- One sheet of the stator stack in a drone motor; the stack is about 26 mm high.
- Inside: an aluminium drum 65.94 mm across, with a keyway 3 mm wide and about 1 deep. The stack is bonded to it.
- Outside: 40 magnets whose faces turn at radius 48.47, with about 0.125 mWb a pole.
- Winding: 36 coils, one a tooth, each seven turns of 1.3 mm wire laid in from outside. A 0.15 mm epoxy coat lines the slots.
- Field frequency up to 1,233 Hz; about 1,025 Hz for most of the flight, when iron loss counts most.
- Torque 10.5 N m at most for the whole stack.
- Open to spray; resin covers the wound stack.
- 296,000 sheets a year.

Above 1,000 Hz eddy currents rule the loss, and they grow with the square of the thickness. I take silicon steel M270-35A, 0.35 mm thick; 74 sheets make 25.9 mm. A progressive die suits 296,000 a year, and a varnish on the strip bonds and insulates the sheets.

The teeth are parallel and 3 mm wide: 0.125 mWb / (3 x 25.9 mm²) = 1.6 T. The yoke carries half that flux in 2.9 mm, 0.83 T.

The outside is 96 mm, which leaves a gap of 0.47 mm to the magnets. Slot mouths are 2 mm wide, or 1.7 once coated, so the 1.3 mm wire passes. The tooth tips are 0.7 mm thick at the mouth, two sheet thicknesses, which the die can still cut.

The bore is 66 mm. A tongue 2.8 mm wide and 1 high enters the keyway and lines up every sheet.

CAD program (build123d, mm):

```python
"""Stator lamination."""

from math import cos, degrees, radians, sin
from build123d import *

KEY_W, KEY_H = 2.8, 1
SLOTS = 36
STATOR_D = 96
STATOR_BORE = 66
LAMINATION_T = 0.35
YOKE_R, TOOTH_W, SHOE_R, SHOE_LIP, SLOT_MOUTH = 35.9, 3, 46.8, 0.7, 2


def rounded(corners):
    """A face from corners (x, y) or (x, y, radius)."""
    clockwise = sum(a[0] * b[1] - b[0] * a[1] for a, b in zip(corners, [*corners[1:], corners[0]])) < 0
    face = Face(Wire.make_polygon([c[:2] for c in (corners[::-1] if clockwise else corners)]))
    for c in corners:
        if len(c) > 2 and c[2]:
            face = face.fillet_2d(c[2], [face.vertices().sort_by_distance(c[:2])[0]])
    return face


def mirrored(half):
    """The corners of an outline that is symmetric about x, from those above it."""
    return [*half, *[(x, -y, *r) for x, y, *r in reversed(half)]]


def polar(r, angle):
    return r * cos(radians(angle)), r * sin(radians(angle))


def slot_corners(beyond, lining=0.0):
    """One stator slot about the x axis, between two parallel teeth, open to the radius beyond; inside its lining, if it has one."""
    half, mouth = 180 / SLOTS, SLOT_MOUTH / 2 - lining
    flank = lambda r: polar(r, half - degrees((TOOTH_W / 2 + lining) / r))
    lip = ((STATOR_D / 2) ** 2 - (SLOT_MOUTH / 2) ** 2) ** 0.5 - SHOE_LIP - lining
    return mirrored([flank(YOKE_R + lining), flank(SHOE_R - lining), (lip, mouth), (beyond, mouth)])


with BuildPart() as lamination:
    with BuildSketch():
        Circle(STATOR_D / 2)
        Circle(STATOR_BORE / 2, mode=Mode.SUBTRACT)
        with PolarLocations(0, SLOTS, 180 / SLOTS):
            add(rounded(slot_corners(STATOR_D / 2 + 1)), mode=Mode.SUBTRACT)
        with Locations((STATOR_BORE / 2, 0)):
            Rectangle(2 * KEY_H, KEY_W)
    extrude(amount=LAMINATION_T)

result = lamination.part
```
